- Purpose: guides and holds one slide-in battery pack of 0.6 kg in a drone's hub; six bays stand 60° apart. 12,000 a year.
- Datum: hub centre, x outward, z up from the lower plate. The upper plate's underside is at z = 46; it is cut away beyond x = 142.7, up to z = 48.
- Plates: M3 bolts at (112, ±38.6); 3.2 mm locating holes in the lower plate at (139, ±24).
- Pack: 67.6 wide, 42.6 high, centred at z = 23, inner end at x = 64. Its nose narrows to 62.6 wide and 38.6 high. Its 82 mm head starts at x = 167, centred on y = 5.
- Two sprung hooks on the pack, 20 high, catch at x = 161.8 and reach 46.8 from the head's centre line.
- Socket: 6.6 x 22 at y = 40.5, fitted from the hub side against a face at x = 143, with two M2.5 screws at z = 23 ± 14.
- Leads 4.4 mm thick pass between neighbouring bays.
- A gloved hand may bring the pack 5 mm off line.

The pack must find its plug although it arrives up to 5 mm aside. Four sloping ribs in the mouth open to 37.2 mm from the centre line, and the pack's nose is 31.3 there, so they gather 5.9 mm. In height the mouth alone would miss the 5 mm: it is 43.4 mm high and the nose 38.6, so a pack could come only 2.4 mm too high or too low. The lower plate leaves the mouth no room to open downward, and the 2 mm free above its roof are less than the 2.6 mm that it lacks. But the lower plate ends at x = 166.5, so floor and roof run on past it as two lips, which flare to 49 mm apart at x = 171.5; that gathers 5.2 mm up or down. The upper lip ends at z = 49, which is 1 mm above the upper plate's top, but so far out nothing stands over it. The pack's head stands between the lips with 0.4 mm to spare above and below. Inside, the walls stand 34.2 mm out and leave the pack 0.4 mm a side.

I mould the bay in glass-filled nylon, drawn along z, with one slide for the mouth and two for the latch windows. The side walls are 2.2 mm thick at the floor and thin upward with the draft. They start at x = 68.5, where two neighbouring bays still leave about 5.4 mm for the 4.4 mm leads.

Two 3 mm pegs locate the bay on the lower plate. The M3 bolts run through full-height lugs, so they clamp the plates on solid columns. The windows are 22 mm high for the 20 mm hooks. Ribs on the mouth's roof fill the space where the upper plate is cut away and stiffen its skin, which is 1.5 mm thick at the back and 1.3 mm at the lip's root.

CAD program (CadQuery, mm):

```python
"""Bay."""

import math
import cadquery as cq

DRAFT = 0.6
M3_CLEAR = 3.4
PLATE_T = 2
FRAME_GAP = 46
BAY_IN, BAY_HALF, BAY_WALL, BAY_FLOOR = 68.5, 34.2, 2.2, 1.5  # the walls of two bays form a duct that keeps the leads from the packs
MOUTH_IN, MOUTH_OUT, MOUTH_HALF, HEAD_SHIFT = 143, 166.5, 45.2, 5
BAY_BOLTS = [(112, -38.6), (112, 38.6)]
BAY_PEGS, PEG_D = [(139, -24), (139, 24)], 3
FUNNEL_W = 3
FUNNEL_Z = (5, 41)
FLARE_IN, FLARE_OUT, FLARE = MOUTH_OUT + 1, MOUTH_OUT + 5, 3  # lips beyond the lower plate's edge take up 5.2 in height
CATCH_X = 161.8
PLUG_Y = 40.5
PLUG_W = 6.6
PLUG_H = 22
SOCKET_SCREWS_Z = (-14, 14)


def lean(height, angle=DRAFT):
    return height * math.tan(math.radians(angle))


def block(x0, x1, y0, y1, z0, z1):
    center = ((x0 + x1) / 2, (y0 + y1) / 2, (z0 + z1) / 2)
    return cq.Workplane("XY").box(abs(x1 - x0), abs(y1 - y0), abs(z1 - z0)).translate(center)


def drafted(x0, x1, y0, y1, z0, z1, radius=0):
    """A block that narrows from z0 toward z1."""
    base = cq.Sketch().rect(abs(x1 - x0), abs(y1 - y0))
    if radius:
        base = base.vertices().fillet(radius)
    origin = ((x0 + x1) / 2, (y0 + y1) / 2, z0)
    return cq.Workplane("XY", origin=origin).placeSketch(base).extrude(z1 - z0, taper=DRAFT)


def pegs(places, d, z0, z1, angle):
    """Round posts or holes, d across at z0, that narrow toward z1."""
    height = abs(z1 - z0)
    return cq.Workplane("XY").newObject([
        cq.Solid.makeCone(d / 2, d / 2 - lean(height, angle), height, cq.Vector(x, y, z0), cq.Vector(0, 0, z1 - z0))
        for x, y in places
    ])


def bay_opening():
    """The mouth with its four ribs, which lead the pack in, and the ways through its back for the pack, the socket and its screws."""
    depth = MOUTH_OUT - MOUTH_IN
    width, height = 2 * MOUTH_HALF, FRAME_GAP - 2 * BAY_FLOOR
    room = (
        cq.Workplane("YZ", origin=(MOUTH_IN + BAY_WALL, HEAD_SHIFT, FRAME_GAP / 2))
        .rect(width, height)
        .workplane(offset=depth)
        .rect(width + 2 * lean(depth), height + 2 * lean(depth))
        .loft()
    )
    for side in (1, -1):
        for z in FUNNEL_Z:
            ends = ((MOUTH_IN + BAY_WALL, BAY_HALF, 1.1), (MOUTH_OUT - 0.5, BAY_HALF + FUNNEL_W, 0.8))
            wires = [
                cq.Wire.makePolygon(
                    [cq.Vector(x, side * v, w) for v, w in ((y, z - t), (60, z - t), (60, z + t), (y, z + t))],
                    close=True,
                )
                for x, y, t in ends
            ]
            room = room.cut(cq.Workplane(obj=cq.Solid.makeLoft(wires)))
    screws = (
        cq.Workplane("YZ", origin=(MOUTH_IN - 0.5, 0, 0))
        .pushPoints([(PLUG_Y, FRAME_GAP / 2 + z) for z in SOCKET_SCREWS_Z])
        .circle(1.4)
        .extrude(3.5)
    )
    return (
        room
        .union(block(MOUTH_IN - 0.5, MOUTH_IN + 3, -BAY_HALF, BAY_HALF, BAY_FLOOR, FRAME_GAP - BAY_FLOOR))
        .union(block(MOUTH_IN - 0.5, MOUTH_IN + 3, PLUG_Y - PLUG_W / 2 - 0.05, PLUG_Y + PLUG_W / 2 + 0.05, (FRAME_GAP - PLUG_H) / 2 - 0.05, (FRAME_GAP + PLUG_H) / 2 + 0.05))
        .union(screws)
    )


def bay_window(side):
    """The pack's latch drops into it."""
    return block(CATCH_X - 7, CATCH_X, HEAD_SHIFT + side * (MOUTH_HALF - 0.5), HEAD_SHIFT + side * (MOUTH_HALF + 4), 12, FRAME_GAP - 12)


left, right = HEAD_SHIFT - MOUTH_HALF - BAY_WALL - 0.2, HEAD_SHIFT + MOUTH_HALF + BAY_WALL + 0.2
bay = drafted(MOUTH_IN, MOUTH_OUT, left, right, 0, FRAME_GAP, radius=2.4)
lip = [(MOUTH_OUT - 3, 0), (MOUTH_OUT - 3, BAY_FLOOR), (FLARE_IN, BAY_FLOOR), (FLARE_OUT, BAY_FLOOR - FLARE), (FLARE_OUT, -FLARE), (MOUTH_OUT + 0.5, 0)]
for points in (lip, [(x, FRAME_GAP - z) for x, z in lip]):  # floor and roof flare, and lead the pack in from below and above
    bay = bay.union(cq.Workplane("XZ").polyline(points).close().extrude(BAY_HALF, both=True))
bay = bay.union(block(BAY_IN + 1, MOUTH_IN + 1, -BAY_HALF - 1, BAY_HALF + 1, 0, BAY_FLOOR))
bay = bay.cut(block(BAY_IN + 8, MOUTH_IN - 8, -BAY_HALF + 8, BAY_HALF - 8, 0, BAY_FLOOR))
for side, (x, y) in zip((-1, 1), BAY_BOLTS):
    bay = bay.union(drafted(BAY_IN, MOUTH_IN + 1.5, side * BAY_HALF, side * (BAY_HALF + BAY_WALL), 0, FRAME_GAP))
    bay = bay.union(drafted(x - 4, x + 4, side * (BAY_HALF + 0.1), y + side * 4, 0, FRAME_GAP, radius=1.5))
bay = bay.cut(pegs(BAY_BOLTS, M3_CLEAR + 2 * lean(FRAME_GAP), FRAME_GAP, 0, DRAFT))
bay = bay.union(pegs(BAY_PEGS, PEG_D, 0, 0.2 - PLATE_T, 3))
rib_top = FRAME_GAP + PLATE_T - 0.2
for x in (MOUTH_IN + 1.4 + 4.14 * k for k in range(6)):  # ribs; the last block below clears a plain field among them for the bay's number
    bay = bay.union(block(x - 0.6, x + 0.6, left + 2.5, right - 2.5, FRAME_GAP, rib_top))
for y in (-43.8, -28, -12, 12, 28, 43.8):
    bay = bay.union(block(MOUTH_IN + 1, MOUTH_OUT - 1, HEAD_SHIFT + y - 0.6, HEAD_SHIFT + y + 0.6, FRAME_GAP, rib_top))
bay = bay.cut(block(MOUTH_IN + 2, MOUTH_OUT - 6.2, HEAD_SHIFT - 11.4, HEAD_SHIFT + 11.4, FRAME_GAP, rib_top))
bay = bay.cut(bay_opening()).cut(bay_window(1)).cut(bay_window(-1))

result = bay
```
